A vacuum ejector of 95 g, with a 14 g filter on top of its port, must stand upright on a flat machine deck, its underside 3 mm clear of it. Its flat back is 40 mm wide and 95 mm high, with two M3 clearance holes through its 18 mm body, 30 mm from the left edge and 15 and 80 mm from the bottom; ports, filter and hoses take up the 36 mm in front of that back. Four of these supports are needed a year, and the ejector must come off without loosening the support.

Since everything in front of the ejector is taken by ports and hoses, the support is an L whose foot points backwards. It is milled from 6061-T6, 40 mm wide like the ejector.

The wall is 8 mm thick and 125 mm high. Two M3 threads go right through it, 18 and 83 mm above the deck. That holds the ejector 3 mm clear, and its screws come out from the front while the stand stays put.

The foot is 36 mm deep and 10 mm thick, with two M5 holes 22 mm apart, 26 mm from the wall's front face. There the screw heads clear the 5.5 mm radius in the corner, and a key reaches them from above.

Little more than 100 g hangs on it, so thread length sets the wall, not strength.

Without its four holes the stand could be screwed neither to the deck nor to the ejector. The model below has the two M3 threads through the wall, 30 mm from its left edge as seen from the front and 18 and 83 mm up, and two 5.5 mm holes through the foot for the M5 screws, 9 and 31 mm from the same edge and 26 mm behind the front face.

The model, in CadQuery:

```python
"""Ejector stand."""

import cadquery as cq

FOOT_T = 10

result = (
    cq.Workplane("YZ")
    .polyline([(0, 0), (36, 0), (36, FOOT_T), (8, FOOT_T), (8, 125), (0, 125)])
    .close()
    .extrude(40)
    .edges(cq.selectors.NearestToPointSelector((20, 8, FOOT_T)))
    .fillet(5.5)
    # M3 for the ejector, drawn at the thread's full diameter: drill 2.5
    .copyWorkplane(cq.Workplane("XZ"))
    .pushPoints([(30, z) for z in (18, 83)])
    .hole(3, 8)
    # for the M5 screws into the deck
    .copyWorkplane(cq.Workplane("XY", origin=(0, 0, FOOT_T)))
    .pushPoints([(x, 26) for x in (9, 31)])
    .hole(5.5, FOOT_T)
)
```
